Design the short shaft that passes the last axis's drive through a robot's wrist joint. A ring gear drives its outer end, and its inner end drives a mitre gear. Distances run outward along the axis from the wrist's centre.

- Mitre gear: bore 20 mm, flat back at 48 mm, six M5 screws and one 4 mm dowel on a 44 mm circle.
- Preloaded bearing pair, 30 x 47 x 23, from 61 to 84 mm, with a 1 mm shim on each side.
- Ring gear: its 30 mm bore slides on from 85 mm, and its web starts at 108.5 mm. It must clamp the bearings, keep its angle, and come off again for shimming.
- The surrounding hub is 56 mm inside up to 57 mm, then 41 mm up to 61 mm.
- Peak torque 110 N m, reversing, in oil.
- Yearly need: 1,500.

The shaft steps down from a flange at the mitre gear to a plain journal, so bearings and ring gear all go on from the outer end. I turn it from C45, drill and ream both ends on the mill, and grind the journal.

A 20 mm spigot, 4 mm long, centres the mitre gear. The flange behind it is 54 mm across and 7 mm thick, 1 mm clear of the hub, with the M5 threads and the dowel hole. A 36 mm shoulder passes the 41 mm bore and ends at 60 mm, where the first shim lies.

The 30 mm journal runs to 107.5 mm. Peak torque gives 16 x 110,000/(π x 30³) = 21 MPa, and about 24 MPa where the end holes weaken it. With both shims at 1 mm, the journal stops 1 mm short of the ring's web, so the end screws pull the ring against shim and bearings and not against the shaft's end. Five M5 threads on a 19 mm circle do that, with 3 mm of steel outside them. The sixth place holds a 6 mm dowel for the angle.

Thin shims set the journal's length. Each may be ground down to 0.7 mm, and with both that thin the ring sits 0.6 mm further in. It would meet a journal of 108 mm 0.1 mm before it clamps the bearings; ending at 107.5 mm leaves a gap of 0.4 mm at the least.

The part in build123d (millimetres):

```python
"""J6 shaft."""

import math
from collections import namedtuple
from functools import cache
from build123d import *

WAYS = {"+X": (1, 0, 0), "-X": (-1, 0, 0), "+Y": (0, 1, 0), "-Y": (0, -1, 0), "+Z": (0, 0, 1), "-Z": (0, 0, -1)}
PITCH = {3: 0.5, 4: 0.7, 5: 0.8, 6: 1, 8: 1.25, 10: 1.5, 12: 1.75, 16: 2}  # ISO 261
Cut = namedtuple("Cut", "name kind way points d depth pitch", defaults=[None])
LEAD_IN = 0.5
TAP_RUN_OUT = 2.5  # pitches of core hole under a thread
SLIP = 0.04


def point(axis, level, u, v):
    """A point at level along the axis; u and v are the other two coordinates, in the order x, y, z."""
    return {"X": (level, u, v), "Y": (u, level, v), "Z": (u, v, level)}[axis[-1]]


def on(axis, level, places):
    return [point(axis, level, *p) for p in places]


def polar(radius, angle, centre=(0, 0)):
    return centre[0] + radius * math.cos(math.radians(angle)), centre[1] + radius * math.sin(math.radians(angle))


def circle(d, count, first=0, centre=(0, 0), without=()):
    return [polar(d / 2, first + 360 * k / count, centre) for k in range(count) if k not in without]


def at(origin, way, turn=0):
    """The place of a round piece: its z along way, its x turned from the first of the other two axes."""
    if not isinstance(way, str):
        return Plane(origin, z_dir=way).location
    return Plane(origin, point(way, 0, *polar(1, turn)), WAYS[way]).location


FACE_GROOVE_W = 3
SMALL_DOWEL = (4, 10, 6)
DOWEL = (6, 16, 10)
DOWEL_PLAY = 0.02  # one hole is reamed this much under, the other over
MITRE_BEARING = (30, 47, 23)
SHIM = 1  # each hypoid and mitre gear sits on a shim, which is ground to measure (0.7 to 1.3) for its mounting distance and backlash
MITRE_BEARING_Y = -61
MITRE_BACK, MITRE_HOLES, MITRE_DOWELS = 48, circle(44, 6, 30), circle(44, 1)
J6_SHAFT_END = 107.5  # clears the ring's web by 0.4 with both shims at 0.7
J6_RING_HOLES = circle(19, 6, without=(0,))
J6_RING_DOWELS = circle(19, 1)
SUB = Mode.SUBTRACT


def rectangle(us, vs):
    return [(us[0], vs[0]), (us[1], vs[0]), (us[1], vs[1]), (us[0], vs[1])]


def turned(profile, axis="Z", centre=(0, 0), mode=Mode.ADD):
    """Revolves corners (diameter, level) or (diameter, level, fillet) about the axis."""
    corners = [Vector(point(axis, p[1], centre[0] + p[0] / 2, centre[1])) for p in profile]
    face = Face(Wire.make_polygon(corners))
    for corner, p in zip(corners, profile):
        if len(p) > 2:
            face = face.fillet_2d(p[2], [face.vertices().sort_by_distance(corner)[0]])
    revolve(face, Axis(point(axis, 0, *centre), WAYS["+" + axis]), mode=mode)


def steps(start, *lengths, bore=False):
    """The corners of a stepped shaft or bore, from (diameter, end) pairs, with a lead-in on each standing edge."""
    s, corners = 1 if bore else -1, []
    for k, (d, end) in enumerate(lengths):
        first, last = (not 0 <= j < len(lengths) or s * (lengths[j][0] - d) > 3 * LEAD_IN for j in (k - 1, k + 1))
        corners += [(d + 2 * s * LEAD_IN, start), (d, start + LEAD_IN)] if first else [(d, start)]
        corners += [(d, end - LEAD_IN), (d + 2 * s * LEAD_IN, end)] if last else [(d, end)]
        start = end
    return corners


def sleeve(outside, inside=None):
    turned(outside + (inside[::-1] if inside else [(0, outside[-1][1]), (0, outside[0][1])]))


@cache
def cutter(kind, d, depth, pitch):
    wall = [(d, 0), (d, -depth)]
    if kind == "seat":
        wall = [(d + 2 * LEAD_IN, 0), (d, -LEAD_IN), (d, -depth)]
    if kind == "thread":
        wall += [(core_hole(d, pitch), -depth), (core_hole(d, pitch), -depth - TAP_RUN_OUT * (pitch or PITCH[d]))]
    if kind == "ream":
        wall += [(reamer_pilot(d), -depth), (reamer_pilot(d), -depth - 1)]
    with BuildPart() as room:
        if kind == "groove":
            turned(rectangle((d - FACE_GROOVE_W, d + FACE_GROOVE_W), (-depth, 0)))
        else:
            sleeve(wall)
    return room.part


def core_hole(d, pitch=None):
    return {8: 6.8, 12: 10.2}.get(d, round(d - (pitch or PITCH[d]), 1))


def reamer_pilot(d):
    return round(d) - (0.2 if d < 13 else 0.25)


def machine(cuts):
    for cut in cuts:
        with Locations(*[at(p, cut.way) for p in cut.points]):
            add(cutter(cut.kind, cut.d, cut.depth, cut.pitch), mode=SUB)


def dowel_holes(size, way, level, places, pressed=True, through=0):
    d, length, held = size
    depth = through or (held if pressed else length - held)
    return Cut("dowel holes", "ream", way, on(way, level, places), d + (-DOWEL_PLAY if pressed else DOWEL_PLAY), depth + 0.5)


J6_SHAFT = steps(MITRE_BACK - 4, (20 - SLIP, MITRE_BACK), (54, MITRE_BACK + 7), (36, -MITRE_BEARING_Y - SHIM), (MITRE_BEARING[0], J6_SHAFT_END)), None
J6_SHAFT_CUTS = [Cut("mitre gear threads", "thread", "-Z", on("Z", MITRE_BACK, MITRE_HOLES), 5, 7), dowel_holes(SMALL_DOWEL, "-Z", MITRE_BACK, MITRE_DOWELS, through=7),
                 Cut("ring gear threads", "thread", "+Z", on("Z", J6_SHAFT_END, J6_RING_HOLES), 5, 13), dowel_holes(DOWEL, "+Z", J6_SHAFT_END, J6_RING_DOWELS)]

with BuildPart() as shaft:
    sleeve(*J6_SHAFT)
    machine(J6_SHAFT_CUTS)

result = shaft.part
```
